- Hangs under a robot's turret and strikes a buffer at each end of the waist's travel.
- Datum: the turret's flat underside, 150 mm from the waist axis.
- Turret: ductile iron, with a closed pocket 40.2 square, corner radius 5.1, 8 deep; in its floor four M8 threads, 18 deep, on a 20 mm square.
- Buffers: 45 diameter, centred 24 below the underside, one met from each side.
- A ring of radius 123 round the waist axis, which turns with the turret, must stay clear.
- Expected blow about 27 kN, level and square to the face; design for 50 kN.
- It must survive overruns that scrap other parts.
- Indoors; 200 a year.

A 50 kN blow should not shear screws, so the whole 40 × 40 section sits 8 deep in the turret's pocket with 0.1 play a side. The screws then only resist tipping: 50 kN × 28 mm ÷ 30 mm ÷ 2 = 23 kN in each outer M8, against about 35 kN of proof load for class 12.9.

The block reaches 44 below the underside, which covers nearly the full height of the buffer. Bending at the pocket's mouth is 50 kN × 24 mm. Over the section less its four holes that gives about 130 MPa, which C45 carries without heat treatment.

It is milled from bar, with corners of radius 5 to match the pocket's cutter. Counterbores 12 deep hide the screw heads and leave 40 of steel under them, so the long screws stretch and stay tight. Zinc plating keeps rust off.

CAD program (build123d, mm):

```python
"""Dog. Drawn as it hangs, with z up the waist axis from the floor: the turret's underside lies at z = 260."""

import math
from collections import namedtuple
from build123d import *

GROUND = Location()
LEAD = 0.8  # lead-in chamfer of bores and spigots
KEYED = 8
PITCH = {3: 0.5, 4: 0.7, 5: 0.8, 6: 1, 8: 1.25, 10: 1.5, 12: 1.75, 14: 2}
CLEARANCE = {3: 3.4, 4: 4.5, 5: 5.5, 6: 6.6, 8: 9, 10: 11, 12: 13.5, 14: 15.5}
COUNTERBORE = {3: 6, 4: 8, 5: 9.5, 6: 11, 8: 14, 10: 18, 12: 20}


def point(way, at, spot=(0, 0)):
    xyz = list(spot)
    xyz.insert("XYZ".index(way[-1]), at)
    return Vector(xyz)


def sign(way):
    return -1 if way[0] == "-" else 1


def face_plane(way, at, spot=(0, 0)):
    return Plane(point(way, at, spot), x_dir=point(way, 0, (1, 0)), z_dir=point(way, sign(way)))


def polar(radius, angle, centre=(0, 0)):
    return centre[0] + radius * math.cos(math.radians(angle)), centre[1] + radius * math.sin(math.radians(angle))


def rectangle(u0, u1, v0, v1, r):
    return [(u0 + r, v0 + r, r), (u1 - r, v0 + r, r), (u1 - r, v1 - r, r), (u0 + r, v1 - r, r)]


def around(centre, half, more, r):
    return rectangle(centre[0] - half[0] - more, centre[0] + half[0] + more, centre[1] - half[1] - more, centre[1] + half[1] + more, r)


def arcs(circles, inset=0):
    """An outline runs anticlockwise round circles (u, v, r), joined by tangents; r < 0 is a hollow. Gives each arc: centre, r, first and last angle."""
    ways = [math.degrees(math.atan2(b[1] - a[1], b[0] - a[0]) - math.acos((a[2] - b[2]) / math.dist(a[:2], b[:2])))
            for a, b in zip(circles, circles[1:] + circles[:1])]
    return [((u, v), r - inset, first, first + ((last - first) % 360 if r > 0 else -((first - last) % 360)))
            for (u, v, r), first, last in zip(circles, ways[-1:] + ways, ways)]


def outline(way, at, circles, inset=0):
    if len(circles) == 1:
        return Wire.make_circle(circles[0][2] - inset, face_plane(way[-1], at, circles[0][:2]))
    bends = [[point(way, at, polar(r, a, centre)) for a in (first, (first + last) / 2, last)] for centre, r, first, last in arcs(circles, inset)]
    return Wire([edge for a, b in zip(bends, bends[1:] + bends[:1]) for edge in (Edge.make_three_point_arc(*a), Edge.make_line(a[2], b[0]))])


def prism(way, circles, start, end, inset=0):
    return Solid.extrude(Face(outline(way, start, circles, inset)), point(way, end - start))


def rod(way, d, start, end, spot=(0, 0)):
    return prism(way, [(*spot, d / 2)], start, end)


def turned(way, profile, spot=(0, 0), flared=False):
    """A profile of (diameter, place along the axis), revolved. flared: its last stretch is an arc that starts along the axis."""
    corners = [point(way, at, (spot[0] + d / 2, spot[1])) for d, at in profile]
    rim = Wire.make_polygon(corners)
    if flared:
        rim = Wire([*Wire.make_polygon(corners[-1:] + corners[:-1], close=False).edges(), Edge.make_tangent_arc(corners[-2], point(way, 1), corners[-1])])
    return Solid.revolve(Face(rim), 360, Axis(point(way, 0, spot), point(way, 1)))


def cone(way, spot, *steps):
    """A solid of revolution through steps of (diameter, place along the axis)."""
    return turned(way, [(0, steps[0][1]), *steps, (0, steps[-1][1])], spot)


Facing = namedtuple("Facing", "name way at frame", defaults=[GROUND])  # all beyond this plane is taken off
Pocket = namedtuple("Pocket", "name way top at circles frame", defaults=[GROUND])  # from top down to its floor
Slot = namedtuple("Slot", "name way top at ends width frame", defaults=[GROUND])  # one cutter wide
Bore = namedtuple("Bore", "name way top at d spot lead frame", defaults=[(0, 0), LEAD, GROUND])  # a seat with a lead-in
Holes = namedtuple("Holes", "name way at spots d depth kind pitch blind frame", defaults=["drill", 0, False, GROUND])


def tapped(name, way, at, spots, size, depth, blind=True, pitch=0, frame=GROUND):
    return Holes(name, way, at, spots, size, depth, "tap", pitch or PITCH[size], blind, frame)


def clear(name, way, at, spots, size, depth):
    return Holes(name, way, at, spots, CLEARANCE[size], depth)


def sunk(name, way, seat, spots, d, height, frame=GROUND):
    """Counterbores or spot faces, from height above their seat."""
    return Holes(name, way, seat + sign(way) * height, spots, d, height, "flat", 0, True, frame)


def through(holes, thick):
    """The clearance holes of a piece that lies on these tapped holes."""
    return clear(holes.name, holes.way, holes.at + sign(holes.way) * thick, holes.spots, holes.d, thick)


def counterbored(holes, grip, thick):
    """The counterbores of that piece, which leave grip under the heads."""
    return sunk(holes.name + " heads", holes.way, holes.at + sign(holes.way) * grip, holes.spots, COUNTERBORE[holes.d], thick - grip)


def pilot_hole(holes):
    """The drill that goes before a tap or reamer: its diameter, and how much deeper it goes in a blind hole."""
    return (round(holes.d - holes.pitch + 0.01, 1), 2.5 * holes.pitch) if holes.kind == "tap" else (round(holes.d) - 0.2, 1)


def removed(feature):
    """The solids that a feature takes away."""
    way, out = feature.way, sign(feature.way)
    if isinstance(feature, Facing):
        solids = [rod(way, 4000, feature.at, feature.at + out * 300)]
    elif isinstance(feature, Pocket):
        solids = [prism(way, feature.circles, feature.at, feature.top)]
    elif isinstance(feature, Slot):
        solids = [prism(way, [(*end, feature.width / 2) for end in feature.ends], feature.at, feature.top)]
    elif isinstance(feature, Bore):
        mouth = [(feature.d, feature.top - out * feature.lead), (feature.d + 2 * feature.lead, feature.top)] if feature.lead else [(feature.d, feature.top)]
        solids = [cone(way, feature.spot, *[(feature.d, feature.at)] * (abs(feature.top - feature.at) > feature.lead + 0.01), *mouth)]
    else:
        end = feature.at - out * feature.depth
        steps = [(feature.d, feature.at), (feature.d, end)]
        if feature.blind and feature.kind in ("tap", "ream"):
            drill, further = pilot_hole(feature)
            steps += [(drill, end), (drill, end - out * further)]
        solids = [cone(way, spot, *steps) for spot in feature.spots]
    return [feature.frame * solid for solid in solids]


def machine(features):
    for feature in features:
        add(removed(feature), mode=Mode.SUBTRACT)


DOG_RADIUS = 150
DOG_HALF = 20
TURRET_FOOT = 260
DOG_OUTLINE = around((DOG_RADIUS, 0), (DOG_HALF, DOG_HALF), 0, 5)
DOG_HOLES = tapped("dog", "-Z", TURRET_FOOT + KEYED, [corner[:2] for corner in around((DOG_RADIUS, 0), (0, 0), DOG_HALF / 2, 0)], 8, 18)
DOG_HEIGHT = 44
DOG_SEATS = counterbored(DOG_HOLES, 40, DOG_HEIGHT + KEYED)
DOG_CUTS = [DOG_SEATS, through(DOG_HOLES, DOG_HEIGHT + KEYED)]

with BuildPart() as dog:
    add(prism("Z", DOG_OUTLINE, TURRET_FOOT - DOG_HEIGHT, DOG_HOLES.at))
    machine(DOG_CUTS)

result = dog.part
```
